Upper half of a belt clamp that also slides to set the belt's tension. Heights are from the belt's back; lengths from the outer face.
- Belt: 60 wide, 2.7 thick, gripped over 60 mm. It pulls outward with up to 2.5 kN.
- Toothed steel plate below, 78 wide, with lands level with the belt's tooth tips. M3 threads 34.5 to each side, at 8, 30 and 52; 3 mm dowels 34.5 to each side, at 41.
- M6 tension screw at height 6, head toward the outer face.
- Above: a notch 56 wide, its roof at 12.1. From 43 inward, fixed arms hang down to 2.6.
- Below: the steel plate slides on a fixed shelf 7.3 under the belt's back, which begins at 17 and runs inward. A fixed column stands from 63 inward.
- The beam's lips lie at height 3 and leave an opening 59 wide; below them the channel is 82 wide.
- It slides 3 mm either way without tipping.
- 400 a year.

The opening and the channel give the block its stepped shape: a narrow head above, wide wings below. It is milled from 6061-T6 and anodised black.

- The head is 55.8 wide, 12 high and 40 long. It runs in the notch with 0.1 mm on each side and above, and stops 3 mm short of the arms, which is the slide it needs.
- The wings are 78 wide and rise 2.5, so they clear the lips by 0.5 and the arms by 0.1. The screw pulls above the belt and tips the outer end upward, so the head bears against the notch's roof and the steel plate's inner end on the shelf.
- Cheeks 60.5 apart centre the belt and seat on the steel plate.
- The tension screw's head sinks 6.5 mm, so nothing projects from the face.
- The M3 heads sink into the wings and leave 2 mm of metal beneath.

CAD program (build123d, mm):

```python
"""Clamp block. It lies on the belt's back at z = 0, with a cheek down each side of the belt; its outer face looks toward -y and lies at y = -30."""

from build123d import *

DOWN = (Align.CENTER, Align.CENTER, Align.MAX)
SIDES = (-1, 1)
CLEARANCE = {3: 3.4, 4: 4.5, 5: 5.5, 6: 6.6}
LEAD_IN = 0.4
BELT_W = 60
BELT_PITCH = 5
BELT_WEB = 1.5
TOOTH_H = 1.2
DOWEL_FIT = 0.02  # over size (E7): the toothed plate keeps the dowels, and the block comes off them
NOTCH_W = 56
GRIP_TEETH = 12
CLAMP_L = GRIP_TEETH * BELT_PITCH
CLAMP_W, CLAMP_H, CLAMP_CHAMFER, CLAMP_FACE_L = 54, 12, 0.5, 3  # the face that shows
CLAMP_HEAD_L = 40
WING_W, WING_T = 78, 2.5
CHEEK_H, CHEEK_GAP = BELT_WEB + TOOTH_H, BELT_W + 0.5  # the cheeks centre the belt
CHEEK_X, CLAMP_SINK, M3_SINK_D = 34.5, 3.2, 6
CLAMP_SCREWS = [(side * CHEEK_X, row * 22) for side in SIDES for row in (-1, 0, 1)]
CLAMP_PINS = [(side * CHEEK_X, 11) for side in SIDES]
PIN_D = 3
CLAMP_PLAY = 0.1
TENSION_SINK_D = 10.5
TENSION_SINK = 6.5
NECK_W = NOTCH_W - 2 * CLAMP_PLAY
NECK_CHAMFER = 0.8


def across(y, facing):
    """The plane at y whose normal points toward facing * y."""
    return Plane((0, y, 0), x_dir=(1, 0, 0), z_dir=(0, facing, 0))


def on_end(y, facing, points):
    """Places at (x, z) on that plane."""
    return [across(y, facing).location * Pos(x, -facing * z) for x, z in points]


def plain_hole(d, depth, lead=0.0):
    """The room of a hole with a lead-in, from z = 0 down."""
    with BuildPart(mode=Mode.PRIVATE) as room:
        Cylinder(d / 2, depth, align=DOWN)
        if lead:
            Cone(d / 2, d / 2 + lead, lead, align=DOWN)
    return room.part


face, from_front = -CLAMP_L / 2, (Align.CENTER, Align.MIN, Align.MIN)
pin = plain_hole(PIN_D + DOWEL_FIT, CHEEK_H + WING_T, LEAD_IN)
with BuildPart() as block:
    # the head runs in the notch above, the wings under the beam's lips
    with Locations((0, face, 0)):
        Box(NECK_W, CLAMP_HEAD_L, CLAMP_H, align=from_front)
    chamfer(block.edges().filter_by(Axis.Y).group_by(Axis.Z)[-1], NECK_CHAMFER)
    with Locations((0, face, -CHEEK_H)):
        Box(WING_W, CLAMP_L, CHEEK_H + WING_T, align=from_front)
        Box(CHEEK_GAP, CLAMP_L, CHEEK_H, align=from_front, mode=Mode.SUBTRACT)
    chamfer(block.edges().filter_by(Axis.X).group_by(Axis.Y)[-1].sort_by(Axis.Z)[-1], NECK_CHAMFER)
    with Locations(*[(side * (CLAMP_W + WING_W) / 2, face, -CHEEK_H) for side in SIDES]):
        Box(WING_W, CLAMP_FACE_L, CHEEK_H + CLAMP_H, align=from_front, mode=Mode.SUBTRACT)
    chamfer(block.edges().group_by(Axis.Y)[0], CLAMP_CHAMFER)
    with Locations(*[(x, y, WING_T) for x, y in CLAMP_SCREWS]):
        CounterBoreHole(CLEARANCE[3] / 2, M3_SINK_D / 2, CLAMP_SINK)
    with Locations(*[Location((x, y, -CHEEK_H), (180, 0, 0)) for x, y in CLAMP_PINS]):
        add(pin, mode=Mode.SUBTRACT)
    with Locations(*on_end(face, -1, [(0, CLAMP_H / 2)])):
        CounterBoreHole(CLEARANCE[6] / 2, TENSION_SINK_D / 2, TENSION_SINK)

result = block.part
```
